While the cable door of a 10 kV cubicle is open, this part must stop anyone from turning the switch away from earth. Positions are from its pivot, seen from the front; depths are from the plate behind it.

1. Pivot: a fixed pin 10 mm across, with 8.6 mm between plate and head.
2. Disc on the switch shaft: centre 105 right and 118 below, radius 77, depth 2 to 8. On earth, a notch 19 wide and 8 deep faces left, level with the disc's centre.
3. Shut door: its finger, 215 to 218 below, holds the part clear of the disc with an edge 10 right of the pivot. Its ramp catches anything up to 42 right.
4. Load: 155 N m on the disc, driving the notch upward.
5. Room: a floor cut 175 below ends 17 left. A bolt head 15 across sits 45 left, 150 below.
6. It must engage unaided every time the door opens, indoors, for years without care. Yearly need: 600.

Gravity never wears out, so the pawl needs no spring. A stem 20 mm wide hangs 235 mm down, past the door's finger, and a 60 x 70 mm weight sits out to the left, above the bolt head. The weight gives about 0.22 N m, far more than friction on the pin.

With the door shut, the nose stands 1 mm off the disc. Once free, a swing of 3.5° carries it 6 mm into the notch.

The load is 155 N m / 74 mm = 2.1 kN. It pushes the nose upward, right of the pivot, and so turns the pawl further in. The nose is 14 mm high and 8 mm thick. Loaded at its very tip, it bears 2.2 kN x 17 mm / 261 mm³ = 143 MPa at its root, under the 235 MPa yield of S235.

All this is one flat outline, laser-cut from 8 mm plate, with 2 mm corner radii and a 10.3 mm pivot hole. Zinc plating keeps it from rusting on its pin.

The part in CadQuery (millimetres):

```python
"""Door pawl. Hangs from its pivot. Its weight swings the nose into the interlock disc, unless the shut cable door holds the bar's lower end aside."""

import cadquery as cq

LINK_T = 8
LINK_PIN_D = 10
LINK_PLAY = 0.3
MODULE = 4
WHEEL_TEETH = 30
PINION_TEETH = 24
CENTRES = MODULE * (WHEEL_TEETH + PINION_TEETH) / 2
DISC_D = 154
PAWL_PIVOT = (-105, 10)
PAWL_W = 20
PAWL_DROP = 235
PAWL_NOSE = (14, 8)

reach = -PAWL_PIVOT[0] - DISC_D / 2 - 1

bar = cq.Workplane("XY", origin=(-PAWL_W / 2, -PAWL_DROP, 0)).box(
    PAWL_W, PAWL_DROP + PAWL_W / 2, LINK_T, centered=False
)
arm = cq.Workplane("XY", origin=(-110, -PAWL_W / 2, 0)).box(
    110, PAWL_W, LINK_T, centered=False
)
tail = cq.Workplane("XY", origin=(-110, PAWL_W / 2 - 70, 0)).box(
    60, 70, LINK_T, centered=False
)
nose = cq.Workplane("XY", origin=(0, -CENTRES - PAWL_PIVOT[1], 0)).box(
    reach, PAWL_NOSE[0], LINK_T, centered=(False, True, False)
)

part = bar.union(arm).union(tail).union(nose).edges("|Z").fillet(2)
part = part.union(cq.Workplane("XY").circle(14).extrude(LINK_T))
part = part.cut(
    cq.Workplane("XY").circle((LINK_PIN_D + LINK_PLAY) / 2).extrude(LINK_T)
)

result = part
```
